When a robot lifts a rack, pins under the rack drop into sockets in the robot's top plate and keep it from shifting. This is the socket.

- Pin: 29 mm diameter, 12 mm long, square to the plate. It may arrive up to 4 mm off centre.
- The rack rests on pads 3 mm above the plate, so the pin's tip comes 9 mm below the plate's surface.
- The plate is 12 mm aluminium with a pocket 64 mm across and 6 mm deep, and a 41 mm hole through the rest. Four M3 threads lie on a 52 mm circle.
- A fixed cover is 9 mm below the plate's underside; dirt shouldn't drop on to it.
- Sideways force up to 450 N, thousands of times a year.
- Must sit flush. Yearly need: 1,000.

The pin slides in under load again and again, which would wear an aluminium hole. So the socket is a separate insert, turned from 303 stainless bar and polished.

The bore is 30 mm, 0.5 mm a side larger than the pin. A 4 mm chamfer opens it to 38 mm, so a pin 4 mm off centre still finds the slope. Below the chamfer the pin has 5 mm of straight wall. There 450 N on 29 x 5 mm is 3 MPa.

A flange of 63.9 mm, 6 mm thick, fills the pocket and passes the side force to its wall, so the four M3 screws only hold the part down. Their heads are sunk 3.2 mm.

The bore is 12 mm deep, 3 mm more than the pin needs, and ends in a 3 mm floor that stops dirt. The 40 mm body comes out 3 mm below the plate, 6 mm above the cover.

The model, in OpenSCAD:

```openscad
// Locator.

$fn = 96;

CLEAR_3 = 3.4;
LEAD_IN = 0.5;
LOCATOR_D = 64;
LOCATOR_T = 6;
LOCATOR_BODY = 40;
LOCATOR_BORE = 30;
LOCATOR_SCREWS = 52;    // bolt circle diameter
LOCATOR_SINK = [6, 3.2];    // screw head diameter, depth

eps = 0.01;

module half_section() {
    body_r = LOCATOR_BODY / 2;
    rim_r = LOCATOR_D / 2 - 0.05;
    bore_r = LOCATOR_BORE / 2;

    polygon([
        [0, -15],
        [body_r - 1, -15],
        [body_r, -15 + 1],
        [body_r, -LOCATOR_T],
        [rim_r - LEAD_IN, -LOCATOR_T],
        [rim_r, -LOCATOR_T + LEAD_IN],
        [rim_r, -0.3],
        [rim_r - 0.3, 0],
        [bore_r + 4, 0],
        [bore_r, -4],
        [bore_r, -12],
        [0, -12]
    ]);
}

// A screw hole down from z = 0, with a recess for the head.
module counterbored(diameter, depth, head, sink) {
    translate([0, 0, -depth - eps])
        cylinder(d = diameter, h = depth + 2 * eps);
    translate([0, 0, -sink])
        cylinder(d = head, h = sink + eps);
}

difference() {
    rotate_extrude()
        half_section();

    for (angle = [0 : 90 : 270])
        rotate([0, 0, angle])
            translate([LOCATOR_SCREWS / 2, 0, 0])
                counterbored(CLEAR_3, LOCATOR_T, LOCATOR_SINK[0], LOCATOR_SINK[1]);
}
```
